- Brings the light of a backplane LED to a drive tray's front; the tray has no power.
- Datum, mm: axis of the front window x = z = 0; joint between cover and frame y = 0, rearwards positive.
- Window: 2.1 across, from y = -9 to -7, funnelled behind.
- LED: at x = -2.5, z = 3, facing forward, between y = 192.5 and 194.
- From y = 15 rearwards it lies in the tray's side rail, which may be cut inwards as far as x = -1.8. Thin leaves hold it in at x = -3.05.
- Drive screws sit in the same rail at y = 62.9 and 164.5, z = -3, with countersinks 6.3 across.
- A second guide runs 3.3 above.
- UL 94 V-0.
- Two a tray, 400,000 a year.

The light has to travel 200 mm, shift 2.5 sideways and climb 3. A solid pipe in clear V0 polycarbonate does this in one moulding.

In the rail it is 1.1 thick and 2.0 high, which fits under the leaves and leaves 1.3 to its neighbour. It steps outwards between y = 1 and 15 and rises between y = 32 and 42. Without the rise its lower edge would be at z = -1, inside the countersinks, which reach z = 0.15. With it, the pipe clears them by 1.85.

All bends have a 20 mm radius, ten times the pipe's height, so that little light escapes.

The front swells to 2 x 2 and ends in a round tip, 1.9 across, with a small chamfer to enter the window. The rear end stops at y = 192, so it never touches the LED.

Two gates on the edge, away from both polished ends, halve the flow in this thin section. Brightness is to be tested.

The model, in FreeCAD:

```python
"""Light pipe. Its round tip lies on the y axis; it steps outward into the left rail, then up over the drive's screws."""

import math

import FreeCAD as App
import Part
from FreeCAD import Vector

LEFT = -53.4
HEIGHT = 25
PLAY = 0.2
SEAT = 0.35  # the depth of the thin leaves' seats in the rail's outside
LIGHT_X = -50
LIGHT_D = 2.1
PIPE_W, PIPE_T, PIPE_END = 2, 1.1, 192
PIPE_DEPTH = SEAT + PIPE_T  # of the pipe's groove, from the rail's outside
PIPE_OUT_Y, PIPE_UP_Y, PIPE_RISE, PIPE_BEND = (1, 15), (32, 42), 3, 20
FACE = -9
FACE_T = 2

inner, shoulder = LEFT + PIPE_DEPTH - LIGHT_X, FACE + FACE_T + PLAY
outer = inner - PIPE_T


def prism(points, direction):
    return Part.Face(Part.makePolygon(points + points[:1])).extrude(direction)


def nearest_edge(shape, point):
    return min(shape.Edges, key=lambda e: e.CenterOfMass.distanceToPoint(point))


# The strip from the side: its corners lie on the mitres of the bends
half = PIPE_W / 2
mitre = half * math.tan(math.atan2(PIPE_RISE, PIPE_UP_Y[1] - PIPE_UP_Y[0]) / 2)
top = [(PIPE_UP_Y[0] - mitre, half), (PIPE_UP_Y[1] - mitre, PIPE_RISE + half)]
bottom = [(PIPE_UP_Y[0] + mitre, -half), (PIPE_UP_Y[1] + mitre, PIPE_RISE - half)]

profile = [(shoulder, -half), *bottom, (PIPE_END, PIPE_RISE - half),
           (PIPE_END, PIPE_RISE + half), *reversed(top), (shoulder, half)]
side = prism([Vector(outer, y, z) for y, z in profile], Vector(-2 * outer, 0, 0))
# the insides of the two bends, then their outsides
for radius, corners in ((PIPE_BEND, (top[0], bottom[1])), (PIPE_BEND + PIPE_W, (bottom[0], top[1]))):
    side = side.makeFillet(radius, [nearest_edge(side, Vector(0, y, z)) for y, z in corners])

# The step outward, from above
outline = [(-PIPE_W / 2, shoulder), (-PIPE_W / 2, PIPE_OUT_Y[0]), (outer, PIPE_OUT_Y[1]), (outer, PIPE_END), (inner, PIPE_END),
           (inner, PIPE_OUT_Y[1] - 1), (PIPE_W / 2, PIPE_OUT_Y[0]), (PIPE_W / 2, shoulder)]
plan = prism([Vector(x, y, -HEIGHT) for x, y in outline], Vector(0, 0, 2 * HEIGHT))
bends = [e for e in plan.Edges if e.BoundBox.ZLength > HEIGHT and 0 < e.CenterOfMass.y < PIPE_UP_Y[0]]
plan = plan.makeFillet(PIPE_BEND, bends)

# The round tip
tip_r = (LIGHT_D - PLAY) / 2
along = Vector(0, 1, 0)
tip = Part.makeCone(tip_r - PLAY, tip_r, PLAY, Vector(0, FACE, 0), along).fuse(
    Part.makeCylinder(tip_r, shoulder - FACE - PLAY, Vector(0, FACE + PLAY, 0), along)
)

result = side.common(plan).fuse(tip).removeSplitter()
Part.show(result)
```
